Between a motor's copper winding and its grounded iron core there must be insulation along every slot, 14,400 pieces a year. The core is 56 mm long, with a 2 mm plastic plate on each end that has the same slot opening. Each of its 12 slots lies between two teeth 9 mm wide and runs from 30.5 to 43 mm from the axis, measured along the teeth, with 0.6 mm corners. At its inner end the teeth's shoes overhang by 1.9 mm on each side and leave a 3.5 mm mouth, through which a winding needle works in a 1.8 mm lane. The winding is fed by a 480 V drive and reaches about 115 °C.

Every 0.1 mm of liner is taken from the copper, so I want a thin film that is tough enough for a needle to wind against. Polyester film of 0.25 mm does this and is good for 130 °C, which leaves 15 K above the winding. It is cut flat with a steel-rule die and folded hot over a former, so it springs out against the slot's walls.

The liner is 60 mm long: the core's 56 mm and both 2 mm plates. No iron is left bare at the ends, where the wire turns.

It follows the floor and both sides of the slot, and then folds in behind the shoes with lips 2.3 mm long. The shoes overhang by 1.9 mm, so the lips stand 0.4 mm past their tips and guard the wire from those edges. The opening between the lips is about 2.65 mm, still wider than the needle's lane.

The part in CadQuery (millimetres):

```python
"""Slot liner."""

import math
import cadquery as cq

SLOTS = 12
SHEET = 0.35
SHEETS = 160
STACK = SHEET * SHEETS
TOOTH_W = 9
SHOE = 30.5
YOKE = 43
SLOT_CORNER = 0.6
LINER_T, LINER_LIP = 0.25, 2.3
CAP_T = 2


def turned(point, angle):
    x, y = point
    c, s = math.cos(math.radians(angle)), math.sin(math.radians(angle))
    return (x * c - y * s, x * s + y * c)


HALF_SLOT = 180 / SLOTS
LINER_L = STACK + 2 * CAP_T


def beside_tooth(along, across):
    """A point given along and across a tooth, as seen from the next slot's centre line, which is the x axis."""
    return turned((along, across), -HALF_SLOT)


def both_sides(corners):
    """Corners up to the x axis, followed by their mirror image."""
    return [*corners, *[(x, -y) for x, y in corners[-2::-1]]]


def slot_wall(inset):
    """Round the slot from one shoe to the other, inset from the iron."""
    return both_sides([
        beside_tooth(SHOE + inset, TOOTH_W / 2 + LINER_LIP),
        beside_tooth(SHOE + inset, TOOTH_W / 2 + inset),
        beside_tooth(YOKE - inset, TOOTH_W / 2 + inset),
        ((YOKE - inset) / math.cos(math.radians(HALF_SLOT)), 0),
    ])


def make_slot_liner():
    liner = (
        cq.Workplane("XY")
        .polyline([*slot_wall(0), *slot_wall(LINER_T)[::-1]])
        .close()
        .extrude(LINER_L / 2, both=True)
    )
    # every bend is rounded, the two free ends stay sharp
    for inset in (0, LINER_T):
        for x, y in slot_wall(inset)[1:-1]:
            bend = cq.selectors.NearestToPointSelector((x, y, 0))
            liner = liner.edges("|Z").edges(bend).fillet(SLOT_CORNER - inset)
    return liner


result = make_slot_liner()
```
